The right upper arm of a hobby humanoid hangs from a servo that twists it, and carries the elbow below. Zero is the centre of the twist servo's horn face, x toward the robot's left, y back, z up. That servo's ears have their underside at z = -17; its case spans x = -10 to 10 and y = -30.3 to 10.1, down to z = -36.5. Four 2.2 mm tapping screws hold its ears, at x = ±5, y = -34.85 and 14.65. The shoulder's link sits on its horn and turns 90° either way over the arm; it comes down to z = 0, and within 15 mm of the axis to z = -1.5. The elbow axis runs along x at y = 0, z = -65.5. The forearm brings its own servo, whose collar ends at x = -11.6 and whose horn, 20 mm wide with four M3 threads on a 14 mm circle, shows its face at x = -17. The forearm bends 100° and needs the space on the +x side free. Forearm, hand and load weigh 0.115 kg, and the elbow stalls at 1.2 N m. The yearly number is five.

With only 0.115 kg beyond the elbow, a support on one side is enough, and it leaves the forearm's side free. The arm is therefore a collar round the twist servo with a single guard hanging from it, in PETG.

The collar is 11 mm deep, enough to guide the case and take the ear screws. The guard comes no nearer than x = -12.3, so it stays at least 0.7 mm clear of the elbow servo's collar, and ends at -20. A pocket behind its face saves weight and leaves a 2.5 mm skin inside a rim.

At the elbow a 20.3 mm recess centres the guard on the horn, over a 3 mm floor. Its holes are drilled to 3.1 mm, so the screws carry the torque: 1.2 / (4 × 0.007) = 43 N each, or 4.8 MPa. The guard's outer face lies on the bed. Below the horn it narrows to a blunt tip.

The part in CadQuery (millimetres):

```python
"""Upper arm right."""

import cadquery as cq

PLAY = 0.25  # a side, where pieces run or slide
SNUG = 0.15  # a side, round a horn that a recess centres, and beside a bush's flange
CLOSE = 0.1  # on the diameter of a screw that is also a dowel or a pivot; its hole is drilled after printing
LEAD_IN = 0.4

# low-profile hobby servo, on its bare ears; the pocket locates its case
SERVO_LENGTH, SERVO_WIDTH, SERVO_SHORT, SERVO_DOWN = 40.4, 20, 10.1, 19.5
SERVO_PITCH, SERVO_ACROSS, SERVO_EAR_T, SERVO_HORN = 49.5, 10, 2.5, 17
EAR_SCREW_LENGTH, EAR_SCREW_PILOT = 9.5, 1.75
HORN_SCREW_D = 3
HORN_D, HORN_T, HORN_CIRCLE = 20, 3, 14  # 25T disc horn, four M3 holes
LEAD_WAY = 5
LEAD_ROOM = 5.5

ARM_HOLDER = ((-12, 16), (-38, 18), (-28, -SERVO_HORN))
ELBOW_Z = -65.5
GUARD_OUT = 20
GUARD = [(16, [(-36, -5), (18, -3), (18, -30), (-38, -30), (-38, -12)]),  # from x: outline in y and z
         (12.3, [(-38, -SERVO_HORN), (18, -SERVO_HORN), (18, -30), (13, -54), (-16, -54), (-38, -30)]),
         (13.5, [(-16, -54), (13, -54), (12.5, ELBOW_Z), (-12.5, ELBOW_Z)]),
         (17, [(-12.5, ELBOW_Z), (12.5, ELBOW_Z), (3, -89), (-3, -89)])]
GUARD_ROUND = (13.5, 12.5)  # from x, radius of the round end about the elbow
GUARD_POCKET = ([(-31, -32), (14, -32), (10.5, -51), (-14, -51)], (12.3, 17.5))


def block(x, y, z):
    """A box between the given pairs of x, y and z."""
    return cq.Workplane("XY", origin=(x[0], y[0], z[0])).box(x[1] - x[0], y[1] - y[0], z[1] - z[0], centered=False)


def prism(outline, span):
    """An outline in y and z, drawn along x through span."""
    return cq.Workplane("YZ", origin=(span[0], 0, 0)).polyline(outline).close().extrude(span[1] - span[0])


def servo_seat(arm):
    """A pocket for a servo's case with a lead-in, the pilots of its ear screws, and a groove for its lead."""
    middle = SERVO_SHORT - SERVO_LENGTH / 2
    length, width = SERVO_LENGTH + 2 * PLAY + 0.1, SERVO_WIDTH + 2 * PLAY
    floor = -SERVO_DOWN - 0.3
    top = cq.Workplane("XY", origin=(0, middle, -SERVO_HORN))

    pocket = top.rect(width, length).extrude(floor)
    mouth = top.rect(width - 0.1, length + 2 * LEAD_IN).extrude(-LEAD_IN, taper=45)
    groove = block((-LEAD_WAY / 2, LEAD_WAY / 2), (SERVO_SHORT, SERVO_SHORT + LEAD_ROOM), (floor - SERVO_HORN, -SERVO_HORN))
    pilots = (
        top.rarray(SERVO_ACROSS, SERVO_PITCH, 2, 2)
        .circle(EAR_SCREW_PILOT / 2)
        .extrude(-(EAR_SCREW_LENGTH - SERVO_EAR_T + 0.8))
    )
    return arm.cut(pocket).cut(mouth).cut(groove).cut(pilots)


def make_upper_arm_left():
    """A collar round the arm yaw servo, and the pointed guard that carries the elbow's horn."""
    arm = block(*ARM_HOLDER).edges("|Z and <X").chamfer(1.5)
    for inside, outline in GUARD:
        arm = arm.union(prism(outline, (inside, GUARD_OUT)))
    inside, radius = GUARD_ROUND
    arm = arm.union(cq.Workplane("YZ", origin=(inside, 0, ELBOW_Z)).circle(radius).extrude(GUARD_OUT - inside))
    arm = arm.cut(prism(*GUARD_POCKET))

    # The recess that centres the guard on the elbow's horn
    elbow = cq.Workplane("YZ", origin=(SERVO_HORN, 0, ELBOW_Z))
    arm = arm.cut(elbow.circle(HORN_D / 2 + SNUG).extrude(-5))

    arm = servo_seat(arm)

    # Four screws in close holes: they are the dowels that clock a piece on its horn, and bear the torque in shear
    screws = elbow.polarArray(HORN_CIRCLE / 2, 45, 360, 4).circle((HORN_SCREW_D + CLOSE) / 2).extrude(HORN_T)
    return arm.cut(screws)


result = make_upper_arm_left().mirror("YZ")
```
